Body of a hobby servo, clamped between two covers; 100,000 a year. Origin on the output axis: y toward the lead, z up from the underside, mm.
- Seams at z 4.2 and 25.5; upper outline 19.8 x 40.2, centred on y -10.2. Must pass a 41 x 20.5 opening.
- Motor: 17 diameter, 20 long, face at z 23.5, y -20.45; 5 mm nose, two M1.6 screws 11 apart, pinion up to z 27.2.
- Wheel, 16.3 diameter, y -11, z 26 to 27, meshes with that pinion.
- Bearing, bore 5, width 2.5, from z 27.6 at y 0: 154 N sideways.
- Pin bush, 3 diameter, y -11, z 24.1 to 25.9.
- Pin, 1.5 diameter, y -20, from z 28.1; a gear with an 8.2 bore turns round its support, z 27.6 to 30.1.
- Sensor below the bearing, 9.6 x 11 x 4.5, body centred on y -0.7; 3 mm shaft at y 0, screws 13 apart.
- Board top at z 9.
- Four 2 mm screws on 15.2 x 35.6.
- Lead grommet, opening 5.8 x 3 at the lower seam.

One piece has to place the motor, both gear pins and the lower bearing, so everything hangs on a 1.3 mm deck. I injection mould it in PA6-GF30 with 1.2 mm walls and 0.5 degrees of draft.

The second pin stands almost above the motor's pinion. A hood 6.8 mm across covers the pinion, open on the side where the wheel meshes, and a boss on its roof grips 1.5 mm of the pin. The hood clears the turning 8.2 mm bore by about 0.25 mm.

The bearing sits on a hollow post that lets the sensor's shaft through. At the deck, where the post's shoulder is 5.8 mm across, less a flat that clears the wheel, 154 N gives 154 x 3.35 / 16 = 32 MPa. Eight small ribs on the post, and eight in the seat of the motor's nose, crush on assembly and take up moulding tolerance.

The sensor's pocket leaves 0.2 mm a side, so its shaft can centre it before the screws clamp. Four wall ribs end as ledges for the board. The screw holes widen both ways from a 2.2 mm waist, so the cores draw.

CAD program (CadQuery, mm):

```python
"""Middle case."""

import math
import cadquery as cq

CASE_W, CASE_L, CASE_R = 19.8, 40.2, 1.0  # at the upper seam
CASE_Y = -10.2  # middle of the case, from the output axis
WALL, COVER_WALL = 1.2, 1.1
DRAFT = 0.5
LOWER_SEAM = 4.2
UPPER_SEAM = 25.5
EDGE_R = 0.4
SEAM_BREAK = 0.15
LEAD_IN = 0.3  # at the mouths of bores and seats
INSIDE_R, ROOM_R = 0.3, 0.5
JOINT_PLAY = 0.08  # a side, at the lips
CRUSH = 0.05  # a side: the play of a ribbed seat, and how far its ribs are crushed
CRUSH_RIBS, CRUSH_RIB_R, NOSE_CRUSH = 8, 0.3, 0.03  # the small seat of the motor's nose bears less crush
TONGUE_H, TONGUE_INSET = 0.6, 0.65
LIP_H, LIP_W, LIP_GAP = 0.6, 0.8, 8.0
DECK_T = 1.3
FLARE = (UPPER_SEAM - LOWER_SEAM) * math.tan(math.radians(DRAFT))
DECK_Z = UPPER_SEAM - DECK_T
TONGUE_Z = LOWER_SEAM + TONGUE_H
END_Y = CASE_Y + CASE_L / 2 + FLARE  # the lead's end wall, at the lower seam
SCREWS_ACROSS = 15.2
SCREWS_ALONG = 35.6
SCREW_CLEAR_D = 2.2
SCREW_WAIST_Z = 9.0
COLUMN_R = 2.15
STAGES = ((0.3, 10, 53), (0.3, 12, 48), (0.3, 12, 48), (0.4, 13, 42))
CENTRES = [m * (pinion + wheel) / 2 for m, pinion, wheel in STAGES]
CENTRE_Y = -CENTRES[3]
OUTER_Y = CENTRE_Y - CENTRES[2]
MOTOR_Y = CENTRE_Y - CENTRES[0]
END_PLAY = 0.1  # the gears of each pin float by three times this
PINION_1_L = 3.2
PINION_3_L = 5.0
HAT_H = 4.5
HAT_T = 2.0
KNURL_PRESS = 0.04
CHAMFER = 0.15
GEAR_1_Z, GEAR_2_Z = 26.0, 27.6
GEAR_3_Z = GEAR_1_Z + PINION_1_L + END_PLAY
PIN_D = 1.5
OUTER_PIN_L = 7.8
BUSH_D = 3.0
BUSH_L = 1.8
BUSH_BOSS_D = 4.8
OUTER_PIN_PRESS, PIN_END_PLAY = 0.015, 0.3  # both pins are pressed in at the deck, and slide in the cover's bushes
DECK_BUSH_Z = GEAR_1_Z - END_PLAY - BUSH_L
COVER_BUSH_Z = GEAR_3_Z + PINION_3_L + END_PLAY
OUTER_PIN_Z = COVER_BUSH_Z + BUSH_L - PIN_END_PLAY - OUTER_PIN_L
HOOD_D, HOOD_CEILING_Z, HOOD_T, HOOD_FRONT, PIN_BOSS_D, WELL_D = 6.8, 27.5, 1.0, 0.9, 3.4, 4.8
OUTPUT_Z = 27.6
LOWER_BEARING = (5.0, 9.0, 2.5)
POST_SHOULDER_D = 5.8
MOTOR_D = 17.0
MOTOR_FACE_Z = 23.5
MOTOR_NOSE_D = 5.0
MOTOR_SCREWS = 11.0
MOTOR_SCREW_CLEAR_D = 1.8
MOTOR_SEAT_W, CRADLE_W, CRADLE_H, RIB_T = 4.0, 12.0, 7.0, 0.9
CRADLE_PLAY = 0.2
POT_W, POT_L, POT_H, POT_Y = 9.6, 11.0, 4.5, -0.7  # the body lies off its shaft, and fits its pocket one way only
POT_SHAFT_D = 3.0
POT_SCREWS = 13.0
POT_PILOT_D = 1.4
POT_EAR_W, POT_EAR_T = 3.4, 0.6
POT_FLOAT, POT_GAP = 0.2, 0.1  # play a side in pocket and ears, so that the shaft centres it on the gear before the screws clamp it; gap to the deck
POT_FACE_Z = DECK_Z - POT_GAP
POT_Z = POT_FACE_Z - POT_H
BOARD_T = 1.0
BOARD_Z = 8.0
LEDGE_X = 7.6
LEDGE_YS = (-8.0, 4.4)
LEDGE_W = 1.2
NOTCH_W, NOTCH_H, NOTCH_R = 5.8, 3.0, 0.5


def level(z, y=0.0):
    return cq.Workplane("XY", origin=(0, y, z))


def hanging(z, y=0.0):
    """A plane at that height from which features grow downward."""
    return cq.Workplane(cq.Plane(origin=(0, y, z), xDir=(-1, 0, 0), normal=(0, 0, -1)))


SCREW_PLACES = [(sx * SCREWS_ACROSS / 2, CASE_Y + sy * SCREWS_ALONG / 2) for sx in (-1, 1) for sy in (-1, 1)]
MOTOR_SCREW_PLACES = [(s * MOTOR_SCREWS / 2, MOTOR_Y) for s in (-1, 1)]
POT_SCREW_PLACES = [(s * POT_SCREWS / 2, 0) for s in (-1, 1)]


def rounded(w, l, r):
    return cq.Sketch().rect(w, l).vertices().fillet(r).reset()


def plan(inset=0.0):
    """The case's outline at the upper seam, set in by so much."""
    return rounded(CASE_W - 2 * inset, CASE_L - 2 * inset, max(CASE_R - inset, EDGE_R))


def room_plan(inset, column_r, corner_r=ROOM_R):
    """The outline inside the walls, less the four screw columns."""
    w, l = CASE_W - 2 * inset, CASE_L - 2 * inset
    x, y = SCREWS_ACROSS / 2 - column_r, SCREWS_ALONG / 2 - column_r
    columns = cq.selectors.BoxSelector((-x - 0.1, -y - 0.1, -1), (x + 0.1, y + 0.1, 1))
    outline = cq.Sketch().rect(w, 2 * y).rect(2 * x, l).clean()
    outline = outline.vertices(columns).fillet(column_r).reset()
    if corner_r:
        outline = outline.vertices(">X or <X or >Y or <Y").fillet(corner_r).reset()
    return outline


def lead_in(d, place, size=LEAD_IN, up=False):
    """A 45 degree chamfer for the mouth of a hole that runs down, or up, from that place."""
    return cq.Solid.makeCone(
        d / 2 + size, d / 2 - size, 2 * size, cq.Vector(*place), cq.Vector(0, 0, 1 if up else -1)
    )


post_d, _, post_h = LOWER_BEARING
case = (
    level(LOWER_SEAM, CASE_Y)
    .placeSketch(plan(-FLARE))
    .extrude(UPPER_SEAM - LOWER_SEAM, taper=DRAFT)
    .faces("<Z or >Z")
    .edges()
    .chamfer(SEAM_BREAK)
)

# The room under the deck, and a rebate for the base's tongue
room = (
    level(LOWER_SEAM, CASE_Y)
    .placeSketch(room_plan(WALL - FLARE, COLUMN_R - FLARE))
    .extrude(DECK_Z - LOWER_SEAM, taper=DRAFT)
    .faces(">Z")
    .edges()
    .fillet(INSIDE_R)
)
rebate = level(LOWER_SEAM, CASE_Y).placeSketch(plan(TONGUE_INSET - FLARE)).extrude(TONGUE_H)
grommet_notch = (
    level(LOWER_SEAM, END_Y - WALL / 2).box(NOTCH_W, 3 * WALL, NOTCH_H).edges("|Y").fillet(NOTCH_R)
)
case = case.cut(room).cut(rebate).cut(grommet_notch)

# The lip that locates the top cover runs round its screw bosses, and stops short of gear 1
lip_inset, lip_r = COVER_WALL + 2 * JOINT_PLAY, COLUMN_R + JOINT_PLAY
lip = (
    level(UPPER_SEAM, CASE_Y)
    .placeSketch(room_plan(lip_inset, lip_r))
    .extrude(LIP_H)
    .cut(level(UPPER_SEAM, CASE_Y).placeSketch(room_plan(lip_inset + LIP_W, lip_r + LIP_W, 0)).extrude(LIP_H))
    .cut(level(UPPER_SEAM, CENTRE_Y).box(CASE_W, LIP_GAP, LIP_H, centered=(True, True, False)))
)
case = case.union(lip)

# Motor seat and cradle, and the boss of the centre bush
seat_h = DECK_Z - MOTOR_FACE_Z
cradle = (
    cq.Sketch()
    .circle(MOTOR_D / 2 + CRADLE_PLAY + RIB_T)
    .circle(MOTOR_D / 2 + CRADLE_PLAY, mode="s")
    .push([(0, MOTOR_D / 2)])
    .rect(CRADLE_W, MOTOR_D, mode="i")
    .reset()
)
case = (
    case.union(hanging(DECK_Z, MOTOR_Y).slot2D(MOTOR_SCREWS + MOTOR_SEAT_W, MOTOR_SEAT_W).extrude(seat_h))
    .union(hanging(DECK_Z, MOTOR_Y).circle(HOOD_D / 2 + 0.5).extrude(seat_h))
    .union(hanging(DECK_Z, CENTRE_Y).circle(BUSH_BOSS_D / 2).extrude(seat_h))
    .union(hanging(DECK_Z, MOTOR_Y).placeSketch(cradle).extrude(CRADLE_H, taper=DRAFT))
)

# The potentiometer's pocket, tied to the walls by the two bosses on which its ears lie
ear_z = POT_Z + POT_EAR_T
pocket = (
    rounded(POT_W + 2 * WALL, POT_L + 2 * WALL, WALL)
    .push([(0, -POT_Y)])
    .rect(CASE_W - WALL, POT_EAR_W)
    .reset()
    .clean()
)
case = case.union(hanging(DECK_Z, POT_Y).placeSketch(pocket).extrude(DECK_Z - ear_z, taper=DRAFT))
for play, depth, taper in ((POT_FLOAT, DECK_Z - ear_z, DRAFT), (POT_FLOAT + LEAD_IN, LEAD_IN, 45)):
    case = case.cut(
        level(ear_z, POT_Y)
        .placeSketch(rounded(POT_W + 2 * play, POT_L + 2 * play, EDGE_R + play))
        .extrude(depth, taper=taper)
    )
case = case.cut(level(ear_z).pushPoints(POT_SCREW_PLACES).circle(POT_PILOT_D / 2).extrude(DECK_Z - ear_z + 0.2))
for x, y in POT_SCREW_PLACES:
    case = case.cut(lead_in(POT_PILOT_D, (x, y, ear_z), CHAMFER, up=True))

# Four ribs end in the ledges on which the board lies
rib_l = CASE_W / 2 - WALL / 2 - LEDGE_X
for y, rib_w in ((LEDGE_YS[0], LEDGE_W), (LEDGE_YS[1] + 0.5, LEDGE_W + 1)):
    case = case.union(
        hanging(DECK_Z, y)
        .pushPoints([(s * (LEDGE_X + rib_l / 2), 0) for s in (-1, 1)])
        .rect(rib_l, rib_w)
        .extrude(DECK_Z - BOARD_Z - BOARD_T, taper=DRAFT)
    )

# The lower bearing's post; its shoulder is cut back to pass gear 1
shoulder_h = OUTPUT_Z - UPPER_SEAM
shoulder = (
    level(UPPER_SEAM)
    .circle(POST_SHOULDER_D / 2)
    .extrude(shoulder_h)
    .cut(level(UPPER_SEAM, -post_d / 2 - 0.1 - 0.5).rect(POST_SHOULDER_D, 1).extrude(shoulder_h))
)
case = (
    case.union(shoulder)
    .edges(cq.selectors.BoxSelector((-post_d, -post_d, UPPER_SEAM - 0.01), (post_d, post_d, UPPER_SEAM + 0.01)))
    .fillet(INSIDE_R)
)
post = level(OUTPUT_Z).circle(post_d / 2 - CRUSH).extrude(post_h).faces(">Z").edges().chamfer(0.3)
post_ribs = (
    level(OUTPUT_Z)
    .polarArray(post_d / 2 - (CRUSH_RIB_R - CRUSH), 0, 360, CRUSH_RIBS)
    .circle(CRUSH_RIB_R)
    .extrude(post_h - 0.4)
)
case = (
    case.union(post.union(post_ribs))
    .cut(level(DECK_Z).circle(POT_SHAFT_D / 2 + POT_FLOAT).extrude(OUTPUT_Z + post_h - DECK_Z, taper=DRAFT))
    .cut(lead_in(POT_SHAFT_D + 2 * POT_FLOAT, (0, 0, DECK_Z), up=True))
)

# The centre bush's seat
bush_boss_z = DECK_BUSH_Z + BUSH_L - 0.2
case = (
    case.union(hanging(bush_boss_z, CENTRE_Y).circle(BUSH_BOSS_D / 2).extrude(DECK_T))
    .cut(hanging(bush_boss_z, CENTRE_Y).circle((BUSH_D - KNURL_PRESS) / 2).extrude(BUSH_L - 0.2))
    .cut(lead_in(BUSH_D, (0, CENTRE_Y, bush_boss_z), 0.2))
)

# The hood over the motor pinion is open toward gear 1 and carries the outer pin
hood = (
    cq.Sketch()
    .circle(HOOD_D / 2)
    .push([(0, HOOD_FRONT + HOOD_D / 2)])
    .rect(HOOD_D, HOOD_D, mode="s")
    .reset()
)
pin_boss_z = GEAR_2_Z + HAT_H - HAT_T - 2 * END_PLAY
case = (
    case.union(
        level(UPPER_SEAM, MOTOR_Y).placeSketch(hood).extrude(HOOD_CEILING_Z + HOOD_T - UPPER_SEAM, taper=DRAFT)
    )
    .union(hanging(pin_boss_z, OUTER_Y).circle(PIN_BOSS_D / 2).extrude(pin_boss_z - HOOD_CEILING_Z))
    .cut(hanging(pin_boss_z, OUTER_Y).circle((PIN_D - OUTER_PIN_PRESS) / 2).extrude(pin_boss_z - OUTER_PIN_Z))
    .cut(lead_in(PIN_D, (0, OUTER_Y, pin_boss_z)))
)

# The ribbed seat that centres the motor's nose without play, and the room for its pinion in the hood
nose_h = UPPER_SEAM - MOTOR_FACE_Z
nose_ribs = (
    level(MOTOR_FACE_Z, MOTOR_Y)
    .polarArray(MOTOR_NOSE_D / 2 + CRUSH_RIB_R - NOSE_CRUSH, 0, 360, CRUSH_RIBS)
    .circle(CRUSH_RIB_R)
    .extrude(nose_h)
)
nose_seat = level(MOTOR_FACE_Z, MOTOR_Y).circle(MOTOR_NOSE_D / 2 + CRUSH).extrude(nose_h).cut(nose_ribs)
pinion_well = level(UPPER_SEAM, MOTOR_Y).circle(WELL_D / 2).extrude(HOOD_CEILING_Z - UPPER_SEAM, taper=DRAFT)
case = (
    case.cut(nose_seat.union(pinion_well))
    .cut(lead_in(MOTOR_NOSE_D, (0, MOTOR_Y, MOTOR_FACE_Z), up=True))
    .cut(level(MOTOR_FACE_Z).pushPoints(MOTOR_SCREW_PLACES).circle(MOTOR_SCREW_CLEAR_D / 2).extrude(nose_h))
)

# The screw holes widen both ways from a waist
above, below, r = UPPER_SEAM - SCREW_WAIST_Z, SCREW_WAIST_Z - TONGUE_Z, SCREW_CLEAR_D / 2
case = case.cut(level(SCREW_WAIST_Z).pushPoints(SCREW_PLACES).circle(r).extrude(above, taper=-DRAFT)).cut(
    hanging(SCREW_WAIST_Z).pushPoints(SCREW_PLACES).circle(r).extrude(below, taper=-DRAFT)
)

result = case
```
